Endless track for one side of a 600 g radio-controlled snow vehicle. Sideways positions are from the middle of the drive teeth.

- It runs round two toothed wheels 144.1 mm apart; the rear one adjusts 1.5 mm ahead and 3 mm back. Rims are 31 mm, with 15 teeth 6 mm wide, 2.9 mm thick at the root and 3.2 mm high.
- Three plain 31 mm wheels stand between them.
- A channel 4 mm wide, centred 11 mm inboard, lies between the plain wheels and fixed 29.5 mm flanges. It is there to hold the track in skid turns.
- A fixed 22 mm drum fills the front wheel's centre inboard.
- A 1.5 mm key must reach a hub screw 11 mm outboard, in line with a tooth.
- The hull's side is 34 mm inboard. Its deck reaches out over the track to 6 mm inboard, with its underside 25.5 mm above the axles.
- Pull: up to 15 N.
- Carpet, and snow at -5 °C.
- The workshop prints stiff plastics only.
- 40 a year.

A closed loop in one piece has no pins to wear or ice up. It must bend round a 31 mm rim, so I choose TPU 95A. The workshop can't print that, so it is moulded. For 40 a year the tool is dear, and that is this part's main weakness.

A 1 mm web puts the pitch line at 16 mm radius. Fifteen teeth then give a 6.70 mm pitch, and 58 pitches fit the wheel distance. The web thins toward both edges for draft, to 0.63 mm at the outer one. Across the slot and holes about 40 mm of width is left, so 15 N gives at most 15 / (40 x 0.63) = 0.6 MPa.

Slots of 7 x 3.4 mm take the teeth. Guide horns 3.2 mm thick run in the channel with 0.4 mm a side, and their tips clear the drum by 1 mm. Tapered cleats stand 6 mm high, long and short in turn. One row of 3 mm holes lets the key through.

The model, in build123d:

```python
"""Track. Origin on the front toothed wheel's axis, at the track's inner edge; x points ahead and z outboard.

The middle of the drive teeth is at z = 31. BELT_Y and GUIDE_Y are from the vehicle's middle.
"""

import math
from build123d import *

def slope(angle):
    return math.tan(math.radians(angle))


TEETH, PITCH_R, CLEATS = 15, 16, 58
PITCH = 2 * math.pi * PITCH_R / TEETH
WHEELBASE = (CLEATS - TEETH) / 2 * PITCH
BELT_W, BELT_Y, WEB, WEB_DRAFT = 62, 25, 1, 0.5  # width, inner edge, web at the guides; it thins toward both edges
CLEAT_H, CLEAT_T, CLEAT_TIP_T, CLEAT_END_R = 6.5, 2, 1.4, 5
SHORT_CLEAT_L, LOW_RIB_H, STEP_DRAFT = 37, 2.2, 2
BELT_HOLE_D, BELT_ROWS = 3, (11, 21, 31)  # rows to each side of the middle; the last notches the edge
SLOT_W, SLOT_L = 7, 3.4
GUIDE_Y = 45
GUIDE_D = 3.2
GUIDE_TIP_D = 1.6
GUIDE_H = 3.5
WHEEL_R = PITCH_R - WEB / 2
UP = (Align.CENTER, Align.CENTER, Align.MIN)
CUT = Mode.SUBTRACT


def outline(plane, corners, radius=0):
    with BuildSketch(plane) as sketch:
        with BuildLine():
            Polyline(*corners, close=True)
        make_face()
        if radius:
            fillet(sketch.vertices(), radius)
    return sketch.sketch


def on_belt(pitches):
    """The place so many pitches ahead of the sprocket's top; its x points out of the loop."""
    s = pitches % CLEATS
    if s >= CLEATS / 2:
        return Pos(-WHEELBASE, 0) * Rot(0, 0, 180) * on_belt(s - CLEATS / 2)
    if s <= TEETH / 2:
        return Rot(0, 0, 90 - s * 360 / TEETH) * Pos(PITCH_R, 0)
    return Pos((TEETH / 2 - s) * PITCH, -PITCH_R) * Rot(0, 0, -90)


def track_room():
    """What the web encloses: narrowest at the guide horns."""
    with BuildPart() as room:
        for amount in (BELT_Y - GUIDE_Y, BELT_Y + BELT_W - GUIDE_Y):
            for z in (0, amount):
                with BuildSketch(Plane.XY.offset(GUIDE_Y - BELT_Y + z)), Locations((-WHEELBASE / 2, 0)):
                    SlotCenterToCenter(WHEELBASE, 2 * (WHEEL_R + abs(z) * slope(WEB_DRAFT)))
            loft(ruled=True)
    return room.part


section = [(0, -CLEAT_T / 2), (CLEAT_H, -CLEAT_TIP_T / 2), (CLEAT_H, CLEAT_TIP_T / 2), (0, CLEAT_T / 2)]
with BuildPart() as long_cleat:
    extrude(outline(Plane.XY, section), BELT_W, dir=(0, 0, 1))
    with BuildSketch(Plane.XZ) as profile:
        Rectangle(CLEAT_H, BELT_W, align=Align.MIN)
        fillet(profile.vertices().group_by(Axis.Y)[-1].sort_by(Axis.X)[-1], CLEAT_END_R)
    extrude(amount=CLEAT_T, both=True, mode=Mode.INTERSECT)
with BuildPart() as short_cleat:
    extrude(outline(Plane.XY, section), BELT_W, dir=(0, 0, 1))
    foot = SHORT_CLEAT_L + (CLEAT_H - LOW_RIB_H) * slope(STEP_DRAFT)
    step = [(CLEAT_H, SHORT_CLEAT_L), (CLEAT_H, BELT_W), (LOW_RIB_H, BELT_W), (LOW_RIB_H, foot)]
    extrude(outline(Plane.XZ, step), CLEAT_T, both=True, mode=CUT)
with BuildPart() as guide:
    root = WEB / 2 * (GUIDE_D - GUIDE_TIP_D) / GUIDE_H
    with Locations(Pos(0, 0, GUIDE_Y - BELT_Y) * Rot(0, -90, 0)):
        Cone((GUIDE_D + root) / 2, GUIDE_TIP_D / 2, GUIDE_H + WEB / 2, align=UP)
with BuildPart() as piercing:
    with BuildSketch(Plane.YZ), Locations((0, BELT_W / 2)):
        Rectangle(SLOT_L, SLOT_W)
        with Locations([(0, way * row) for row in BELT_ROWS for way in (-1, 1)]):
            Circle(BELT_HOLE_D / 2)
    extrude(amount=2 * WEB, both=True)
with BuildPart() as track:
    with BuildSketch(), Locations((-WHEELBASE / 2, 0)):
        SlotCenterToCenter(WHEELBASE, 2 * PITCH_R + WEB)
    extrude(amount=BELT_W)
    add(track_room(), mode=CUT)
    with Locations([on_belt(k) for k in range(CLEATS)]):
        add(piercing.part, mode=CUT)
    with Locations([on_belt(k - 0.5) for k in range(0, CLEATS, 2)]):
        add(long_cleat.part)
    with Locations([on_belt(k + 0.5) for k in range(0, CLEATS, 2)]):
        add(short_cleat.part)
    with Locations([on_belt(k + 0.5) for k in range(CLEATS)]):
        add(guide.part)

result = track.part
```
